Two batteries lie end to end above the drive motors of an indoor robot, and slide out forwards through a hatch. Design what they lie on. Datum: centre of the floor plate's top face.

- Batteries: each 167 wide, 181 long, 77 mm high, 6.2 kg. Together they reach from 170.5 mm ahead to 191.5 mm behind. Terminals and their fuse holders stand 12 mm out of one side, at least 51 mm above the battery's underside.
- Floor plate: M4 threads 115 mm to each side, 70 mm ahead and behind.
- Motors: 42 mm across, lying crosswise over the datum, tops at 64 mm, or at 71 mm with the wheels sprung fully up.
- Two brackets can support the front: flat tops at 79 mm, reaching in to 60 mm from the centreline, about 204 mm ahead.
- Pillars: 16 mm across, 112 mm to each side, ahead and behind.
- Deck above: underside at 165 mm.
- Hatch: about 300 mm ahead.
- A 25 mm strap must hold both batteries through stops at 1.1 m/s².
- 300 a year.

One sheet of 3 mm aluminium 5052-H32, cut and bent, gives bed, legs and guides without joints. The bed's top is at 82 mm, so its underside rests on the front brackets at 79, and the batteries end at 159, under the deck.

Four legs, each 60 mm long, stand over the M4 threads. The 80 mm between front and rear legs lets the motors through.

The bed runs on to 267 mm ahead, close to the hatch, so a battery is supported while it slides. Its front edge bends down 25° as a lead-in. Side guides stand 176 mm apart and leave 4.5 mm each side of a battery. Even pushed fully over, the terminals reach 100 mm, short of the pillars' 104.

Two upright tabs stop the rear battery at 191.5 mm. The strap comes up between them, runs under the bed and passes a 32 x 5 mm slot at the front.

The model, in build123d:

```python
"""Battery shelf."""

from build123d import *

CLEAR = {3: 3.4, 4: 4.5, 5: 5.5, 6: 6.6, 8: 9}  # clearance holes, ISO 273
BEND_R = {2: 2, 3: 4, 4: 4}  # inside radius for each sheet thickness
RIM_Z = 20
CASTOR_H = 95
CASTOR_BRACKET_T = 4
BATTERY = (167, 181, 77)
BATTERY_Y = 10.5
SHELF_T, SHELF_BED, SHELF_W, SHELF_LEG_W, SHELF_FEET = 3, 160, 194, 60, (230, 140)
SHELF_FRONT, SHELF_LEAD, SHELF_LEAD_ANGLE = -267, 16, 25  # it runs on to the hatch and ends in a lead-in
GUIDE_W, GUIDE_H, GUIDE_Y = 176, 16, (-140, 140)  # side guides keep the terminals off the pillars
STRAP_T = 1.5
STRAP_SLOT = (32, 5)
SHELF_Z = CASTOR_H + CASTOR_BRACKET_T + SHELF_T  # its front lies on the castor brackets


def corners(w, h, x=0, y=0):
    return [(x + i * w / 2, y + j * h / 2) for j in (-1, 1) for i in (-1, 1)]


def folded(plane, t, *middle):
    """The section of bent sheet along a middle line."""
    with BuildSketch(plane) as section:
        with BuildLine():
            FilletPolyline(*middle, radius=BEND_R[t] + t / 2)
        trace(line_width=t)
    return section.sketch


def hat(t, inside, over, height):
    """A top-hat section that stands on Z = 0, height to the top's underside."""
    half = [(over / 2, t / 2), (inside / 2 + t / 2, t / 2), (inside / 2 + t / 2, height + t / 2)]
    return folded(Plane.XZ, t, *half, *[(-x, z) for x, z in reversed(half)])


SHELF_HOLES = corners(*SHELF_FEET)

t, top, back = SHELF_T, SHELF_Z - RIM_Z, BATTERY_Y + BATTERY[1]
bed, guide_x = top - t / 2, (GUIDE_W + t) / 2
with BuildPart() as shelf:
    with Locations((0, SHELF_FRONT, top)):
        Box(SHELF_BED, back - SHELF_FRONT - 9, t, align=(Align.CENTER, Align.MIN, Align.MAX))
    revolve(shelf.faces().sort_by(Axis.Y)[0], Axis((0, SHELF_FRONT, top - t - BEND_R[t]), (1, 0, 0)), SHELF_LEAD_ANGLE)  # lead-in
    extrude(shelf.faces().sort_by(Axis.Y)[0], SHELF_LEAD)
    legs = extrude(hat(t, SHELF_W, SHELF_FEET[0] + 22, top - t), SHELF_LEG_W / 2, both=True, mode=Mode.PRIVATE)
    with GridLocations(0, SHELF_FEET[1], 1, 2):
        add(legs)
    guides = extrude(folded(Plane.XZ, t, (-guide_x, top + GUIDE_H), (-guide_x, bed), (guide_x, bed), (guide_x, top + GUIDE_H)), SHELF_LEG_W / 2, both=True, mode=Mode.PRIVATE)
    with Locations(*[(0, y) for y in GUIDE_Y]):
        add(guides)
    stop = extrude(folded(Plane.YZ, t, (back - 20, bed), (back + t / 2, bed), (back + t / 2, top + 24)), 20, both=True, mode=Mode.PRIVATE)
    with GridLocations(100, 0, 2, 1):  # back stops, one each side of the strap
        add(stop)
    with BuildSketch():
        with Locations((0, BATTERY_Y - BATTERY[1] - STRAP_T + STRAP_SLOT[1] / 2)):
            SlotOverall(*STRAP_SLOT)
        with Locations(*SHELF_HOLES):
            Circle(CLEAR[4] / 2)
    extrude(amount=top, mode=Mode.SUBTRACT)

result = shelf.part
```
